Round the power button on a robot's chest there is to be a ring that glows in the colour of three RGB lamps behind it. It also guides the button and keeps it from falling out.

Distances run forward from the seat inside the chest shell.
- Shell: bore 19 mm in diameter at the seat, narrowing slightly forward. The seat faces inward. The chest's outer surface round the ring lies at 5 mm.
- Button: 16.4 mm in diameter, narrowing slightly forward, front at 6 mm, travel 1 mm. A collar 18.4 mm in diameter at its back is pressed forward by a spring and must come to rest 1 mm behind the seat.
- The ring is fitted from inside the shell.
- 5,000 a year.

The ring has to carry light from its back to its front, so it is polycarbonate, injection moulded in one piece. The polycarbonate is colourless and lightly milky, which passes all three of the lamps' colours and spreads them. A blue tint would hold back red and green, and the ring couldn't glow in those colours.

It is a short tube with a flange. The tube is 18.8 mm in diameter and fills the shell's bore with 0.1 mm a side. Its own bore starts at 16.8 mm and leaves the button 0.2 mm all round. About 1 mm of wall remains as the visible ring. Outside and bore both narrow forward by 0.7 degrees, like the parts they fit, so the gaps stay even and the ring leaves the mould without slides.

The flange is 21.4 mm in diameter and 1 mm thick. It bears on the shell's seat, where it is glued, and its back is the stop for the button's collar. The front stands 0.7 mm proud of the chest, so the light also shows from the side, and 0.3 mm behind the button's face.

CAD program (build123d, mm):

```python
"""Light ring. Guides the power button and spreads the light of its lamps.

Material: polycarbonate, colourless and lightly milky, so that red, green and blue all pass.

Its axis is y, and forward is -y. The shell's seat lies at y = -40.5.
"""

import math
from build123d import *

ADD = Mode.ADD
CUT = Mode.SUBTRACT
DRAFT = 0.7
CHEST_Y = -44.3
CHEST_THICK = 1.2
BUTTON_D = 16.4
RING_D = 18.8
BUTTON_SEAT = -40.5


def point(axis, u, v, w):
    """The point (u, v) of the plane that stands at w on an axis."""
    return Vector({"x": (w, u, v), "y": (u, w, v), "z": (u, v, w)}[axis])


def lean(depth, draft=DRAFT):
    return abs(depth) * math.tan(math.radians(draft))


def pegs(spots, d, axis, start, end, mode=ADD, draft=0):
    """Round bosses or holes at (u, v) along an axis; with draft they narrow toward the end."""
    way, long = point(axis, 0, 0, end - start).normalized(), abs(end - start)
    planes = [Plane(point(axis, u, v, start), z_dir=way) for u, v in spots]
    add([Solid.make_cone(d / 2, d / 2 - lean(long, draft), long, p) if draft else Solid.make_cylinder(d / 2, long, p) for p in planes], mode=mode)


def holes(spots, d, axis, start, end, draft=0):
    pegs(spots, d, axis, start, end, CUT, draft)


front = CHEST_Y - CHEST_THICK - 0.7
with BuildPart() as p:
    pegs([(0, 0)], RING_D + 2.6, "y", BUTTON_SEAT + 1, BUTTON_SEAT)
    pegs([(0, 0)], RING_D, "y", BUTTON_SEAT, front, draft=DRAFT)
    holes([(0, 0)], BUTTON_D + 0.4, "y", BUTTON_SEAT + 1, front, DRAFT)

result = p.part
```
